Each flight battery has to be set down, slid aft and led into its socket without anyone aiming it. Design the guide under it. Two per aircraft, 120 a year.

Measure forward from the pack's rear face when it is home, and up from the tray. The pack is 250 mm long, weighs 4.7 kg and has a T-slot along its base: 12.6 wide up to 3 mm, then 21 wide up to 6.8 mm. It is set down with its rear face at 269 mm and then slides home. It must not lift at 3 g.

The tray is 4 mm plywood, reaches from -45 to 515 mm, and has 6.3 mm holes on the pack's centre line at 20 and 480 mm. A removable stop rests on your guide just ahead of the home position, 3.3 mm above the tray. Its M4 screw passes down through the guide and a 5 mm hole in the tray at 269.3 mm. Expect -15 to 45 °C and gloved hands.

The guide must let the pack drop straight down at the front but hold it at the rear, so its section changes along its length. PA12 slides well and sinters in one piece without tooling.

A neck 12 mm wide and 3.3 mm high runs from 5 to 510 mm. It steers the pack with 0.3 mm each side and carries the stop at the right height. Ahead of 248 mm it is plain, with chamfered top edges, so the pack can be lowered onto it. A 5 mm hole passes the stop's screw.

From 248 mm aft a head 3 mm thick sits on the neck. It starts 10 mm wide, with a bevelled front, and reaches 20 mm after 20 mm of travel, so it finds the T-slot by itself.

At 3 g the pack pulls up with 138 N. Spread over both lips that bends them to about 1 MPa.

Two 6 mm pegs, 3 mm long, keep the guide straight in the tray while its glue sets. They stand 460 mm apart, which sintering holds to about 0.3%, or 1.4 mm. Round 6.3 mm holes forgive only 0.3 mm, so both pegs might not go in. The tray's designer is therefore asked to make both holes slots 6.3 mm wide and 10 mm long, along the guide, before the tray is cut. A waxed 4.5 mm pin through the hole for the stop's screw places the guide lengthwise, and is pulled out once the glue has set. Measured from there, the farther peg strays by 0.75 mm and the pin's play adds 0.5 mm; the slot leaves 2 mm each way.

The glue alone holds the guide down. The 138 N put only 0.05 MPa on it, but by -15 °C the guide shrinks over 1.5 mm more than the plywood, which strains a hard glue at the ends. The glue is therefore a tough two-part polyurethane that is still flexible at -15 °C, not a rigid epoxy.

The model, in CadQuery:

```python
"""Pack guide. y runs aft and z up from the tray; the pack's rear face lies at y = 120 when it is home."""

import cadquery as cq

SEAM = 0.3  # gap between the pack, when it is home, and its stop
TRAY = 4
TRAY_Y = (-395, 165)
PACK = (72, 250, 138)
PACK_X = 36.5
PACK_END = 120
GUIDE_NECK, GUIDE_HEAD, GUIDE_Y = (12, 3.3), (20, 3), (TRAY_Y[0] + 5, PACK_END - PACK[1] + 2, PACK_END - 5)
GUIDE_PEG, GUIDE_PEG_Y = 6, (-360, 100)  # for slots in the tray, 6.3 wide and 10 long
PACK_STOP_Y = PACK_END - PACK[1] - SEAM
STOP_SCREWS = [(x, PACK_STOP_Y - 19) for x in (PACK_X, -PACK_X)]


# Glued to the tray with a polyurethane that stays flexible in the cold
def make_pack_guide():
    """A pack is set down on its plain front half; its rear half has a head that holds the pack down and leads it to the socket"""
    (neck, high), (head, thick), (front, middle, rear) = GUIDE_NECK, GUIDE_HEAD, GUIDE_Y
    rail = (
        cq.Workplane("XY", origin=(0, front, 0))
        .box(neck, rear - front, high, centered=(True, False, False))
        .edges("|Y and >Z")
        .chamfer(1)
    )
    rear_neck = cq.Workplane("XY", origin=(0, middle, 0)).box(
        neck, rear - middle, high, centered=(True, False, False)
    )
    side = [(neck / 2 - 1, middle), (head / 2, middle + 20), (head / 2, rear)]
    top = (
        cq.Workplane("XY", origin=(0, 0, high))
        .polyline(side + [(-x, y) for x, y in side[::-1]])
        .close()
        .extrude(thick)
        .edges(">Z")
        .edges("<Y")
        .chamfer(2)
    )
    pegs = (
        cq.Workplane("XY")
        .pushPoints([(0, y) for y in GUIDE_PEG_Y])
        .circle(GUIDE_PEG / 2)
        .extrude(-(TRAY - 1))
    )
    screw_hole = cq.Workplane("XY").center(0, STOP_SCREWS[0][1]).circle(5 / 2).extrude(high)
    return rail.union(rear_neck).union(top).union(pegs).cut(screw_hole)


result = make_pack_guide()
```
